Four posts hold the top plate of a robot chassis above the plate below it, and carry the upper body with its screen.

Measured from the lower plate's top:
- The top plate's underside is 95 mm up. M6 screws come down through its 6.6 mm holes and reach 14 mm below it.
- The lower plate is 4 mm thick with a 6.6 mm hole. Directly under it stands a support with an M6 thread, 18 mm deep. Post, plate and support must be clamped together at this one point.
- Each post presses down with up to 300 N, including a push on the screen.
- A fitter tightens it with a spanner, among circuit boards.

The robot is used indoors. 800 posts are needed a year.

Strength hardly matters: 300 N on a steel post is a few newtons per square millimetre. Assembly decides. Hexagon bar, 13 mm across flats, brings its own spanner faces and leaves 3.5 mm of wall round an M6 thread. I saw it, turn one end, and zinc-plate it. At 800 a year free-cutting steel pays in cutting time.

The lower end is an M6 stud, 13 mm long. It passes the 4 mm plate and takes 9 mm of thread in the support, so the post itself clamps the plate and no separate screw is needed. Its first 2 mm are necked to 4.6 mm, which gives the threading tool room to run out before it meets the hexagon. The neck lies inside the plate's 6.6 mm hole, so the support meets only full thread and the hexagon's face seats flat on the plate.

The upper end is tapped 18 mm deep, 4 mm more than the screw needs. The length between the faces is 95 mm.

The model, in CadQuery:

```python
"""Upper post."""

import math

import cadquery as cq

RING_Z = 298
MIDDLE_Z = 193
MIDDLE_T = 4
TOP_T = 6
SHELF = MIDDLE_Z + MIDDLE_T
TOP_Z = RING_Z - TOP_T
POST_AF = 13
POST_TAP = 18
STUD_L = 13


def turned(*outline):
    """A round piece, from the (diameter, z) corners of half its section."""
    return (
        cq.Workplane("XZ")
        .polyline([(d / 2, z) for d, z in outline])
        .close()
        .revolve(360, (0, 0), (0, 1))
    )


stud = turned((0, 0), (4.6, 0), (4.6, -2), (6, -2), (6, 0.8 - STUD_L), (4.4, -STUD_L), (0, -STUD_L))

result = (
    cq.Workplane("XY")
    .polygon(6, POST_AF / math.cos(math.pi / 6))
    .extrude(TOP_Z - SHELF)
    .faces(">Z")
    .workplane()
    .hole(6, POST_TAP)
    .union(stud)
)
```
